- Joins a blood pressure cuff's soft hose (3.2 bore, 6.4 outside, mm) to a male Luer lock; carries air.
- Datum: mouth plane and axis.
- Socket: mouth 4.270–4.315, 6% taper, at least 7.5 deep, entry radius up to 0.5. Male tip: 3.925–3.990.
- Lock: two opposed lugs, 7.73–7.83 across, 2.7–3.5 wide, for a right-hand thread of 5 lead, crests 7.0, roots 8.0, flank 25°. On the 6.73 circle the load flank lies at most 1.2 behind the mouth at its leading end, 2.07 at its trailing end.
- Hub: at most 6.73 across for 5.5 behind the mouth.
- Hose leaves at the far end, on the axis; it must hold 25 N.
- Envelope: 25 long, 12 across; passage at least 1.8.
- Loads: 27.5 N with 0.12 N·m at assembly, 35 N Luer pull, 15 N sideways at the hose end, 3.3 bar.
- Wiped with ethanol; −20 to 60 °C.
- 500,000 a year.

Half a million a year with two precise ends points to one injection moulding. Acetal bears ethanol and yields at about 65 MPa.

The socket has a 4.29 mm mouth and is 8 mm deep; male tips first touch 5.0 to 6.1 mm in, well short of the floor. A 6.1 mm barrel leaves a 0.9 mm wall that stretches to keep the seal. The 7.78 mm lugs have helical load flanks, so they bear along their length.

The 5.0 mm barb stretches the hose by 56%, and its sharp rear edge resists a pull. Behind it, a 3.9 mm stem sees 15 × 10.7 / 5.3 = 30 MPa from the side load, and an R0.5 root eases the notch.

A 10.6 mm fluted collar stops the hose and gives the fingers leverage. It sits behind the barrel, out of the male collar's way. The bore tapers from 2.3 to 2.09 mm as draft for its pin. One collar land is lowered by 0.2 mm to keep the gate scar below the rim.

As drawn, the connector is unsafe on a cuff. Its socket accepts the male Luer of an intravenous line, and the male Luer lock that it joins fits a cannula, so a mix-up can pump air into a vein. No shape within the brief cures this, because the brief fixes the Luer on both halves. The lead engineer must therefore decide before any are made. The sound choice is to rewrite the brief around the limb cuff connector of ISO 80369-5: the socket and lugs give way to it, to that standard's sizes, and the male half changes with them. While the brief keeps the Luer, this connector must not be made for cuffs.

CAD program (CadQuery, mm):

```python
"""Connector. Axis along z, from the barb's tip at 0 to the socket's mouth."""

from math import asin, atan, cos, pi, radians, sin, tan
import cadquery as cq

LENGTH = 20.9
BARB_D = 5.0
BARB_L = 5.0
BARB_BACK = 0.3  # length of the slope behind the crest
TIP_D = 4.1
TIP_R = 0.6  # leaves an end face that enters the hose
STEM_D = 3.9
STEM_END = 11.2  # from the tip to the collar
BORE_D = 2.3
BORE_DRAFT = 0.5
COLLAR_D = 10.6
COLLAR_L = 3.0
COLLAR_DRAFT = 2
COLLAR_FRONT_R = 0.7
COLLAR_BACK_R = 0.4
ROOT_R = 0.5  # eases the notch where a side load bends the stem
FLUTES = 10  # evenly spaced
FLUTE_L = 2.5
FLUTE_R = 1.5
FLUTE_DEPTH = 0.3
FLUTE_END_R = 0.5
FLUTE_DRAFT = 2  # opens the four flutes beside the parting line
GATE_FLAT = 0.2  # off one land, so that the gate's scar stays below the rim
BARREL_D = 6.1
MOUTH_D = 4.29
LUER_TAPER = 0.06  # on the diameter
SOCKET_DEPTH = 8.0
ENTRY_R = 0.5  # lead-in, the largest that the standard allows
FUNNEL_L = 0.6  # from the socket down to the bore
LUG_D = 7.78
LUG_W = 2.8  # at the crest; 3.5 where the male collar's 7.0 crests pass
LUG_T = 1.2  # from the mouth to the load flank, in the middle of the crest
LUG_BAND = 1.9  # from the mouth to the foot of the trailing end
LUG_CHAMFER = 20  # at both ends of that length
LUG_R = 0.4
LEAD = 5.0
FLANK = 25
RAMP = 60  # both ends of a lug slope down into the barrel
COLLAR_END = STEM_END + COLLAR_L
GATE_X = COLLAR_D / 2 - GATE_FLAT
FLUTE_START = 180 / FLUTES  # the parting line, at y = 0, runs along two lands
FLUTE_CIRCLE = COLLAR_D / 2 - FLUTE_DEPTH + FLUTE_R
THROAT = LENGTH - SOCKET_DEPTH - FUNNEL_L
THROAT_D = BORE_D - 2 * THROAT * tan(radians(BORE_DRAFT))


def flute_cutters():
    """Grip flutes, open toward the socket; those beside the parting line also open along y."""
    opening = 90 + FLUTE_DRAFT
    x = FLUTE_CIRCLE * cos(radians(FLUTE_START)) + FLUTE_R / 4 * cos(radians(opening))
    y = FLUTE_CIRCLE * sin(radians(FLUTE_START)) + FLUTE_R / 4 * sin(radians(opening))
    slot_l = 2 * FLUTE_R + FLUTE_R / 2
    count = FLUTES // 2 - 2  # round flutes on each side of the parting line
    first, span = 3 * FLUTE_START, 180 - 6 * FLUTE_START
    return (
        cq.Workplane("XY", origin=(0, 0, COLLAR_END))
        .pushPoints([(x, y), (-x, -y)])
        .slot2D(slot_l, 2 * FLUTE_R, opening)
        .pushPoints([(-x, y), (x, -y)])
        .slot2D(slot_l, 2 * FLUTE_R, 180 - opening)
        .polarArray(FLUTE_CIRCLE, first, span, count)
        .circle(FLUTE_R)
        .polarArray(FLUTE_CIRCLE, 180 + first, span, count)
        .circle(FLUTE_R)
        .extrude(-FLUTE_L)
        .faces("<Z")
        .edges()
        .fillet(FLUTE_END_R)
    )


def lock_lugs():
    """Two blunt lugs on +y and -y, clear of the parting line."""
    crest, barrel, back = LUG_D / 2, BARREL_D / 2, LENGTH - LUG_BAND
    edge, slope = (crest - barrel) * tan(radians(LUG_CHAMFER)), tan(radians(FLANK))
    rise = LEAD * 2 * RAMP / 360
    start = (crest, 0, LENGTH - LUG_T - rise / 2)
    ramp = crest * cos(radians(RAMP) - asin(LUG_W / LUG_D))  # from the axis
    x, y, peak = ramp * sin(radians(RAMP)), ramp * cos(radians(RAMP)), ramp / cos(radians(RAMP))
    # The male collar's thread, as it passes behind one lug
    helix = cq.Wire.makeHelix(LEAD, rise, crest, center=cq.Vector(0, 0, start[2]))
    thread = (
        cq.Workplane("XZ", origin=start)
        .polyline([(-1, -LEAD / 2), (1, -LEAD / 2), (1, slope), (-1, -slope)])
        .close()
        .sweep(helix, isFrenet=True)
    )

    # Rim round the mouth
    rim = (
        cq.Sketch()
        .polygon([(0, back), (barrel, back), (crest, back + edge), (crest, LENGTH - edge),
                  (barrel, LENGTH), (0, LENGTH), (0, back)])
        .vertices(cq.NearestToPointSelector((crest, LENGTH - edge, 0)))
        .fillet(LUG_R)
    )
    lugs = cq.Workplane("XZ").placeSketch(rim).revolve(360, (0, 0, 0), (0, 1, 0))

    # Ramps
    ramps = (
        cq.Workplane("XY", origin=(0, 0, LENGTH))
        .polyline([(x, y), (0, peak), (-x, y), (-x, -y), (0, -peak), (x, -y)])
        .close()
        .extrude(LEAD, both=True)
    )
    lugs = lugs.intersect(ramps)

    # Helical load flanks
    for angle in (90 - RAMP, 270 - RAMP):
        lugs = lugs.cut(thread.rotate((0, 0, 0), (0, 0, 1), angle))
    return lugs


def air_passage():
    """Bore, funnel, Luer cone and entry radius."""
    draft = atan(LUER_TAPER / 2)
    setback = ENTRY_R * tan((pi / 2 - draft) / 2)  # from the mouth's corner to the ends of the radius
    return (
        cq.Workplane("XZ")
        .moveTo(0, 0)
        .lineTo(BORE_D / 2, 0)
        .lineTo(THROAT_D / 2, THROAT)
        .lineTo((MOUTH_D - LUER_TAPER * SOCKET_DEPTH) / 2, LENGTH - SOCKET_DEPTH)
        .lineTo(MOUTH_D / 2 - setback * sin(draft), LENGTH - setback * cos(draft))
        .tangentArcPoint((MOUTH_D / 2 + setback, LENGTH), relative=False)
        .lineTo(0, LENGTH)
        .close()
        .revolve(360, (0, 0, 0), (0, 1, 0))
    )


lean = tan(radians(COLLAR_DRAFT))
tip = (TIP_D / 2, 0)
front_root = (STEM_D / 2, STEM_END)
front_rim = (COLLAR_D / 2, STEM_END + lean * (COLLAR_D - STEM_D) / 2)
back_rim = (COLLAR_D / 2, COLLAR_END - lean * (COLLAR_D - BARREL_D) / 2)
back_root = (BARREL_D / 2, COLLAR_END)

# Barb, stem, collar and barrel
outline = cq.Sketch().polygon(
    [(0, 0), tip, (BARB_D / 2, BARB_L), (STEM_D / 2, BARB_L + BARB_BACK),
     front_root, front_rim, back_rim, back_root,
     (BARREL_D / 2, LENGTH), (0, LENGTH), (0, 0)]
)
for corner, radius in ((tip, TIP_R), (front_root, ROOT_R), (front_rim, COLLAR_FRONT_R),
                       (back_rim, COLLAR_BACK_R), (back_root, ROOT_R)):
    outline = outline.reset().vertices(cq.NearestToPointSelector((*corner, 0))).fillet(radius)
connector = cq.Workplane("XZ").placeSketch(outline.reset()).revolve(360, (0, 0, 0), (0, 1, 0))

connector = connector.cut(flute_cutters())

# Flat for the gate
connector = connector.cut(
    cq.Workplane("YZ", origin=(GATE_X, 0, 0)).rect(2 * COLLAR_D, 2 * LENGTH).extrude(COLLAR_D)
)

connector = connector.union(lock_lugs())
connector = connector.cut(air_passage())

result = connector
```
